At the back of a pipe threading machine a small hand chuck centres the pipe, and this part joins it to the hollow spindle. Measure from the face where the chuck's jaws slide. A cap bolts on there with three M6 screws on a 40 mm radius, at 60, 180 and 300 degrees. A handwheel with a 94 mm bore, 19.6 mm thick, must turn freely behind that face and be kept from sliding back. The spindle is 79.92 mm outside and 66 mm inside, and its end is 22 mm from the face; it has tapped M6 holes 35 mm from the face, at 50, 170 and 290 degrees. The headstock's bronze bush shows a flat ring, 80 to 98 mm across, 47 mm from the face, and this part takes the spindle's forward pull there, up to 650 N, with a little end play. It also carries about 160 N of pipe weight, but no cutting torque. 1,500 a year.

The shape is a stepped ring that rubs on bronze and carries little load. Ductile iron suits it: cast near to shape, turned, drilled and blackened.

The first 20 mm are 93.9 mm across, for 0.1 mm of play in the handwheel. A flange 116 mm across and 6 mm thick stops the wheel from sliding back, with 0.4 mm to spare.

The bore is 66 mm at the front, level with the spindle's, and 80 mm from 21.5 mm on, where it slips over the spindle. The far face is at 46.7 mm, 0.3 mm short of the bush, which is the end play. On that ring 650 N is less than 0.3 MPa.

Behind the flange the outside is 100 mm. Three 6.6 mm side holes there take M6 x 16 screws, whose tips end at 34 mm radius, 1 mm short of the spindle's bore. The cap's screws go into blind M6 threads 12 mm deep.

CAD program (CadQuery, mm):

```python
"""Rear hub."""

import cadquery as cq

BUSH_FLANGE = (98, 4)
BUSH_X = (361, 493)
JOURNAL_D = 80
BORE_D = 66
NOSE_D = 94
REAR_X = 544
REAR_SCREWS = 60
BOLT_R = 40
LOBE_TURN = 50
REAR_SCREW_Z = 35
M6_PITCH = 1
JAWS = (0, 120, 240)

HUB_END = REAR_X - BUSH_X[1] - BUSH_FLANGE[1] - 0.3

# A body of revolution about z, from (radius, z) corners.
hub = (
    cq.Workplane("XZ")
    .polyline([
        (BORE_D / 2, 0), (NOSE_D / 2 - 0.55, 0), (NOSE_D / 2 - 0.05, 0.5), (NOSE_D / 2 - 0.05, 20),
        (58, 20), (58, 26), (50, 26), (50, HUB_END - 1),
        (49, HUB_END), (JOURNAL_D / 2, HUB_END), (JOURNAL_D / 2, 21.5), (BORE_D / 2, 21.5),
    ])
    .close()
    .revolve(360, (0, 0), (0, 1))
)

# Blind M6 threads in the nose, drilled three pitches deeper.
screws = cq.Workplane("XY").polarArray(BOLT_R, REAR_SCREWS, 360, len(JAWS))
threads = screws.circle(6 / 2).extrude(12)
tap_drills = screws.circle((6 - M6_PITCH) / 2).extrude(12 + 3 * M6_PITCH)
hub = hub.cut(threads).cut(tap_drills)

# Radial screw holes through the sleeve that slips over the spindle.
side_hole = cq.Workplane("YZ", origin=(50 - 11, 0, REAR_SCREW_Z)).circle(6.6 / 2).extrude(11)
for a in JAWS:
    hub = hub.cut(side_hole.rotate((0, 0, 0), (0, 0, 1), LOBE_TURN + a))

result = hub
```
